Design the fixed seat of a pressure regulator's valve. Heights count from the port axis, minus is below.

The chamber is 27 mm wide, with its floor at −7 mm. In the floor are a recess, 22 mm wide and 1.2 mm deep, for an 18 x 1.5 mm O-ring, and an M18x1 thread down to −13 mm. A poppet closes from below with a rubber face, 16.4 mm wide, at −13.9 mm; to balance it, the seat must seal at 12 mm. Its stem is 6 mm thick, and 4 mm from 4 mm upward, where it needs guiding.

Above hangs the diaphragm's 18 mm disc, underside at 10 mm. It must stop at 7.5 mm, where up to 330 N rest on the stop when the air is off.

Air needs 80 mm² up through the seat, then leaves by a 13 mm hole in the side wall, on the axis. Its pressure, but not its jet, should reach the diaphragm. Supply is 1.0 MPa; 100,000 a year.

Seat, poppet guide and diaphragm stop are one piece, so the guide is in line with the seat. It is injection moulded in acetal, which slides well on the 4 mm stem and doesn't rust; slides form the thread and the openings at the sides.

The lower end is a lip only 0.5 mm wide, starting at 12 mm diameter, which presses 0.1 mm into the rubber. The bore narrows to 11.8 mm, which leaves 81 mm² round the 6 mm stem. A 24 mm flange closes on the O-ring.

A 26 mm plate stands above with its top at 7.5 mm. It stops the disc, guides the stem in a 4.2 mm hole and shields the diaphragm from the jet. Two oval pillars carry it with 330 N / 43 mm² = 8 MPa. They stand 4 mm from the chamber's wall, so the outlet stays free wherever the thread comes to rest. Two 2.5 mm holes take a pin spanner and pass the pressure upward.

CAD program (build123d, mm):

```python
"""Valve seat. It is drawn with z = 0 on the chamber's floor, 7 mm below the port axis; the constants that end in _Z count from that axis."""

from math import radians, tan
from build123d import *

DIAPHRAGM_Z = 12
RELIEF_T = 2
FLOOR_Z = -7
WEB_Z = -13
SEAT_THREAD = 18
SEAT_BORE = 12
STROKE = 2.5
CUT = Mode.SUBTRACT


def slope(degrees):
    return tan(radians(degrees))


def spin(*points, on=Plane.XY, mode=Mode.ADD):
    """Revolves an outline of (radius, height) or (radius, height, corner radius) about the plane's normal."""
    with BuildSketch(Plane.XZ) as outline:
        Polygon(*[p[:2] for p in points], align=None)
        for r, z, corner in (p for p in points if len(p) == 3):
            fillet(outline.vertices().sort_by_distance((r, z, 0))[0], corner)
    add(on.location * Solid.revolve(outline.sketch.face(), 360, Axis.Z), mode=mode)


def rod(d, start, end, draft=0, at=(0, 0), on=Plane.XY, mode=Mode.ADD):
    """A round of diameter d at start, which narrows toward end by its draft."""
    spin((0, start), (d / 2, start), (d / 2 - abs(end - start) * slope(draft), end), (0, end), on=Plane(on.from_local_coords(at), on.x_dir, on.z_dir), mode=mode)


top, web = DIAPHRAGM_Z - RELIEF_T - STROKE - FLOOR_Z, WEB_Z - FLOOR_Z
with BuildPart() as seat:
    spin((SEAT_BORE / 2, web - 1), (6.5, web - 1), (7.4, web), (SEAT_THREAD / 2 - 0.5, web), (SEAT_THREAD / 2, web + 0.5), (SEAT_THREAD / 2, 0), (12, 0), (12, 1.8), (SEAT_BORE / 2 - 0.1, 2.4))
    spin((2.1, top), (13, top), (13, top - 1.6), (2.1, top - 2.6))  # guides the poppet, stops and shields the diaphragm
    with BuildSketch(Plane.XY.offset(1)):
        with GridLocations(15.8, 0, 2, 1):  # pillars, 4 from the wall, so that the outlet is free however they stand
            Ellipse(1.7, 4)
    extrude(amount=top - 2)
    for y in (-10, 10):  # for a pin spanner; they also pass the outlet pressure
        rod(2.5, top, top - 3, 1, at=(0, y), mode=CUT)

result = seat.part
```
